Design the roller that pushes welding wire, 3 or 4 mm thick, into a welding head. It turns at 25.6 rpm and must feed 4 m/min, so the middle of a 4 mm wire has to run 25 mm from the roller's axis.

A plain steel roller of 30 mm presses the wire against it with 1.6 kN. From that the roller must draw at least 450 N on 4 mm wire; count on a friction of 0.15. Both wire sizes should run without changing the roller. With no wire in, the two rollers may touch.

It sits on an insulating hub with a hexagon of 26.9 mm across flats, 11.7 mm long, between a shoulder and a cap, and takes 25 N·m. Wire dust and copper flakes are normal, and the roller is a wear part. Yearly need is 50, before spares.

A plain groove would grip with 1,600 × 0.15 = 240 N, which is too little. A vee wedges the wire: at 45° the grip is 1,600 × 0.15 / sin 22.5° = 627 N.

The vee is placed so that the middle of a 4 mm wire stands 0.5 mm outside the 49 mm rim, at 25 mm from the axis. A 3 mm wire sinks deeper but still rests on the flanks, about 0.5 mm above the 1.6 mm wide floor, and stands 0.7 mm proud of the rim. The pressure roller therefore reaches both sizes.

The flanks see sliding wire and dust, so I use O1 tool steel, hardened. It is turned and its hexagon broached first, while the steel is soft. The hexagon is 27 mm across flats, so it slides on to the hub with 0.1 mm of play, and it spreads the torque over six faces of the softer hub. Between its corners and the floor of the vee, 6 mm of steel remains. The width is 12 mm, 0.3 mm more than the length of the hub's hexagon, so that the cap clamps the roller against the shoulder.

The model, in CadQuery:

```python
"""Feed roller."""

from math import radians, sin, tan
import cadquery as cq

WIRE_D = 4
FEED_ROLLER_D = 49
ROLLER_W = 12
VEE_FLANK, VEE_FLOOR, WIRE_PROUD = 22.5, 1.6, 0.5  # the middle of the thickest wire stands so far out of the vee
WIRE_X = FEED_ROLLER_D / 2 + WIRE_PROUD
HUB_FLATS = 27


def turned(points):
    """A half section of (radius, z) points, revolved about Z."""
    return cq.Workplane("XZ").polyline(points).close().revolve(360, (0, 0, 0), (0, 1, 0))


def hex_socket(flats, depth):
    socket = cq.Workplane("XY").polygon(6, flats, circumscribed=True).extrude(depth / 2, both=True)
    return socket.rotate((0, 0, 0), (0, 0, 1), 30)


def feed_roller_blank():
    rim = FEED_ROLLER_D / 2
    apex, flank = WIRE_X - WIRE_D / 2 / sin(radians(VEE_FLANK)), tan(radians(VEE_FLANK))
    mouth, floor = (rim - apex) * flank, apex + VEE_FLOOR / 2 / flank
    vee = turned([(rim, -mouth), (floor, -VEE_FLOOR / 2), (floor, VEE_FLOOR / 2), (rim, mouth), (rim + 1, 0)])
    return cq.Workplane("XY").cylinder(ROLLER_W, rim).edges("%CIRCLE").chamfer(0.3).cut(vee)


result = feed_roller_blank().cut(hex_socket(HUB_FLATS, ROLLER_W))
```
